The front of a slim motor housing must hold one end of a lead screw in line and take its forward thrust. Distances run forward from the shoulder of the motor tube behind it, in mm.
- The tube offers an M12 × 0.5 male thread from 1.5 to 4.3, and a round pilot Ø10.96 that ends at 9.
- Guide bush for the screw: Ø6 outside, 2 long, from 14 to 16.
- Thrust bearing Ø9, its front face at 14. It presses forward with up to 500 N.
- The bearing and a Ø8 disc spring go in from behind.
- Side plates pass on both sides, 14.4 apart up to 14.6; from there they close in at 45° to 12.8. The housing rocks between them by about 2°.
- A swinging arm comes as near as 17.5.
- Dust and damp; 1,500 a year.

Alignment decides the order of cuts. Thread, pilot seat, bearing chamber and bush seat are turned in one chucking from 6061-T6 bar, so the screw's bush is true to the tube. The 11 mm seat fits the pilot with 0.04 mm of play; the thread only clamps.

Outside it is 14 mm, which leaves 0.2 mm to each side plate and a 1 mm wall over the thread. The front tapers to 11.5 mm, where the plates close in. The chamber is 9.3 mm for the 9 mm bearing.

The end wall is 1 mm thick. In shear, 500 N on it is 500 / (π × 9.3 × 1) = 17 MPa. The bush needs 2 mm of seat, so a small boss, 7.6 mm across, carries the seat 1 mm further forward. That ends at 16 mm, clear of the arm, and the rest of the wall stays thin.

CAD program (CadQuery, mm):

```python
"""Housing nose. Origin: its front face, behind the boss; z runs backward, and the tube's shoulder is at z = 15."""

import math
import cadquery as cq

LEAD_IN = 0.3
HOUSING_D = 14
NOSE_L = 15
NOSE_D, NOSE_TAPER_L, SEAM = 11.5, 1.7, 0.1
JOINT_D = 12
JOINT_CORE_D = 11.5
JOINT_THREAD_L = 4.7
SOCKET_L = 6
PILOT_D = 11
SPIGOT_L = 9
NOSE_WALL = 1
BOSS_D = 7.6
CHAMBER_D = 9.3
GUIDE_D = 6
GUIDE_L = 2
GUIDE_PRESS = 0.02
BOSS_L = GUIDE_L - NOSE_WALL


def turned(profile):
    """Half section of a round piece from (diameter, z) pairs, to revolve about z."""
    return cq.Workplane("XZ").polyline([(d / 2, z) for d, z in profile]).close()


def socket_profile(mouth, bore):
    """Female half of a housing joint, from the seam over the thread and its run-out into the bore."""
    return [(HOUSING_D, mouth - SEAM), (HOUSING_D - 2 * SEAM, mouth), (JOINT_D, mouth), (JOINT_D, mouth - JOINT_THREAD_L), (JOINT_CORE_D, mouth - JOINT_THREAD_L),
            (JOINT_CORE_D, mouth - SOCKET_L), (bore, mouth - SOCKET_L - (JOINT_CORE_D - bore) / 2)]


def chamber_profile(mouth, floor):
    """Room of a thrust bearing, from its mouth over its floor through the seat of a guide bush."""
    way, seat = math.copysign(1, floor - mouth), GUIDE_D - GUIDE_PRESS
    return [(CHAMBER_D + 2 * LEAD_IN, mouth), (CHAMBER_D, mouth + way * LEAD_IN), (CHAMBER_D, floor), (seat + 2 * LEAD_IN, floor), (seat, floor + way * LEAD_IN),
            (seat, floor + way * GUIDE_L)]


def nose_bore():
    """Ahead of the thread: the seat of the tube's pilot, then the chamber."""
    step = NOSE_L - SPIGOT_L - LEAD_IN
    return [(PILOT_D, step), *chamber_profile(step, NOSE_WALL)]


nose = turned([(BOSS_D - 2 * LEAD_IN, -BOSS_L), (BOSS_D, LEAD_IN - BOSS_L), (BOSS_D, 0), (NOSE_D, 0), (HOUSING_D, NOSE_TAPER_L),
               *socket_profile(NOSE_L, PILOT_D), *nose_bore()]).revolve(360, (0, 0), (0, 1))

result = nose
```
